Design the support that holds up the top lip of a machine's sheet front panel. It stands out from the front face of a steel frame tube, 40 mm square with a 2 mm wall and corners rounded to 4 mm. The lip is 1.5 mm thick, reaches back to 2 mm from the tube, and its upper side must finish level with the tube's top. At some places an M4 screw comes down through the lip, 18 mm in front of the tube; at others the lip only rests. The panel folds down 33 mm in front of the tube, so stay within 30. One support sits behind the emergency stop button: allow for a 150 N blow of the palm at its front end. There are four in each machine, 240 a year.

Since the tube is steel, a piece of S235 flat bar welded to its face is the simplest support. The bar is 30 x 10, sawn 26 long, and is welded with its top 1.5 below the tube's, so the lip finishes level. The weld runs along the sides and the underside only, since a bead on top would hold up the lip's rear edge.

A blow of 150 N at the front end, 26 from the tube, bends the root by 3.9 N m. The section modulus is 30 x 10² / 6 = 500 mm³, which gives 8 MPa. The weld carries more: 2 mm fillets, 30 long below and 7.5 up each side to the tube's rounded corner, see about 80 MPa, against the steel's yield of 235. The 10 mm thickness also holds a full M4 thread without a nut, which nobody could reach behind the closed panel.

The thread lies 18 from the tube and 8 from the front end. It is tapped after welding, so heat and spatter can't spoil it. All four are alike, though two only prop the lip. They are powder coated with the frame, with the threads plugged, since powder would clog them.

CAD program (CadQuery, mm):

```python
"""Panel lug. The origin is on the screw's axis at the lug's top, 1.5 below the tube's top; the tube's face is at y = 18 and the front end at y = -8."""

import cadquery as cq

TABLE_D = 750
THICK = 2
LUG_Y, LUG_W, LUG_L, LUG_T = -8, 30, 26, 10
TUBE = 40
FRAME_Y = (30, TABLE_D - THICK - TUBE / 2)

root = FRAME_Y[0] - TUBE / 2 - LUG_Y
lug = (
    cq.Workplane("XY")
    .box(LUG_W, LUG_L, LUG_T, centered=(True, False, False))
    .translate((0, root - LUG_L, -LUG_T))
    .faces(">Z")
    .workplane(origin=(0, 0, 0))
    .hole(4)
)

result = lug
```
